Under the flat body plate of a camera aircraft, four legs slope outward at 21° from vertical. This part fixes one leg to the plate. The datum is the point where the leg's axis meets the plate's lower face.

- Two M4 screws come down through the plate, 32 mm apart fore and aft and 2 mm outboard of the datum. They reach 8 mm below the plate.
- The leg is a 20 mm tube with a 1 mm wall. Its end stops 8.9 mm short of the datum along its axis.
- Depots must be able to pull out a bent leg with a hex key and put in a new one; the tube has no holes.
- Worst landing: 21 N m at the plate, turning the leg's foot outward, with 115 N upward.
- Outdoors. 400 a year.

The 21 N m, less 1.5 N m that the upward load takes off, tries to pry the part off its two screws. About its outer edge, 11.4 mm from them, that is 1.7 kN, or 0.85 kN a screw, which needs metal threads. I mill it from 6061-T6.

The top is cut at 21° to lie flat on the plate. Ears 44 mm across carry the M4 threads. The body reaches 50 mm down the leg, with a 20.1 mm bore in a 24 mm sleeve. The bore narrows to 16 mm at 8.9 mm from the datum, so the tube's end has a shoulder and about 41 mm of tube are held.

The leg must come out with a hex key, so the sleeve is slit and pinched by one M3 screw. Its lug, 12 mm high, stands only at the foot, where the sleeve can close. The 1 mm slit is sawn from the side and runs out in the saw's 25 mm arc, about 26 mm up the bore. The upper sleeve stays whole.

CAD program (build123d, mm):

```python
"""Leg socket. Z is the leg's axis; the slanted face through the origin lies against the plate's lower face."""

import math
from build123d import *

M2, M25, M3, M4 = 2, 2.5, 3, 4
CLEAR = {M2: 2.4, M25: 2.9, M3: 3.4, M4: 4.5}
LEAD_IN = 0.5
TUBE_D = 20
PLATE_T = 2
PINCH_D = TUBE_D + 0.1
SLEEVE_D = 24
ARM_Z = 230
CLAMP_H = 14
LOWER_Z = ARM_Z - CLAMP_H - PLATE_T
HUB_CORNER = 4
SKID_Z = 19
LEAN = 21
LEG_L = (LOWER_Z - SKID_Z) / math.cos(math.radians(LEAN))
STRUT_L, STRUT_START = 188, 12
LEG_SOCKET_L, LEG_EAR_T, LEG_PITCH, LEG_HOLE_X, LEG_SEAT_D, LEG_FLAT = 50, 11, 32, 2, 16, 12.5
LEG_EAR = [(LEG_FLAT, 8), (7, 22), (-4, 22)]
LEG_SEAT = LEG_L - STRUT_START - STRUT_L
LUG_X, LUG_W, LUG_H, LUG_BLEND, LUG_SCREW_X = -21, 10, 12, 5.5, -17
SLIT_W, SLIT_R, SLIT_END = 1, 25, (-33, -34)  # the slit runs out in the arc of its saw


def cut_holes(points, diameter):
    """Round holes as a sketch of their own."""
    with BuildSketch() as holes:
        with Locations(*points):
            Circle(diameter / 2)
    return holes.sketch


def leg_ear_outline():
    with BuildSketch() as outline:
        side = [*LEG_EAR, (LUG_X, LUG_W / 2)]
        Polygon(*side, *[(x, -y) for x, y in reversed(side)], align=None)
        fillet(outline.vertices().filter_by(lambda v: v.X > LUG_X + 1), HUB_CORNER)
    return outline.sketch


def leg_sleeve_outline():
    with BuildSketch() as outline:
        Circle(SLEEVE_D / 2)
        Rectangle(-LUG_X, LUG_W, align=(Align.MAX, Align.CENTER))
        fillet(outline.vertices().filter_by(lambda v: LUG_X + 1 < v.X < 0), LUG_BLEND)
    return outline.sketch


top = Plane.XY.rotated((0, LEAN, 0))
with BuildPart() as socket:
    with BuildSketch(Plane.XY.offset(-LEG_EAR_T)):
        add(leg_ear_outline())
    extrude(amount=2 * LEG_EAR_T)
    with BuildSketch(Plane.XY.offset(-LEG_SOCKET_L)):
        add(leg_sleeve_outline())
    extrude(amount=LEG_SOCKET_L - LEG_EAR_T)
    with BuildSketch(Plane.XZ) as relief:  # leaves the pinch lug at the foot of the rib
        with Locations((-LEG_FLAT, LUG_H - LEG_SOCKET_L)):
            Rectangle(SLEEVE_D, 2 * LEG_SOCKET_L, align=(Align.MAX, Align.MIN))
        fillet(relief.vertices(), LUG_BLEND)
    extrude(amount=LEG_PITCH, both=True, mode=Mode.SUBTRACT)
    split(bisect_by=top, keep=Keep.BOTTOM)
    with BuildSketch(Plane.XZ):
        Polygon((0, LEG_EAR_T), (0, -LEG_SOCKET_L), (PINCH_D / 2 + LEAD_IN, -LEG_SOCKET_L), (PINCH_D / 2, LEAD_IN - LEG_SOCKET_L), (PINCH_D / 2, -LEG_SEAT),
                (LEG_SEAT_D / 2, -LEG_SEAT), (LEG_SEAT_D / 2, LEG_EAR_T), align=None)
    revolve(axis=Axis.Z, mode=Mode.SUBTRACT)
    with BuildSketch(Plane.XZ):
        SlotCenterPoint((SLIT_END[0], -LEG_SOCKET_L), SLIT_END, 2 * SLIT_R)
    extrude(amount=SLIT_W / 2, both=True, mode=Mode.SUBTRACT)
    with BuildSketch(top):
        add(cut_holes([(LEG_HOLE_X, side * LEG_PITCH / 2) for side in (-1, 1)], M4))
    extrude(amount=-LEG_EAR_T - 3, mode=Mode.SUBTRACT)
    for size, way in ((CLEAR[M3], -1), (M3, 1)):
        with BuildSketch(Plane.XZ):
            add(cut_holes([(LUG_SCREW_X, LUG_H / 2 - LEG_SOCKET_L)], size))
        extrude(amount=way * LUG_W, mode=Mode.SUBTRACT)

result = socket.part
```
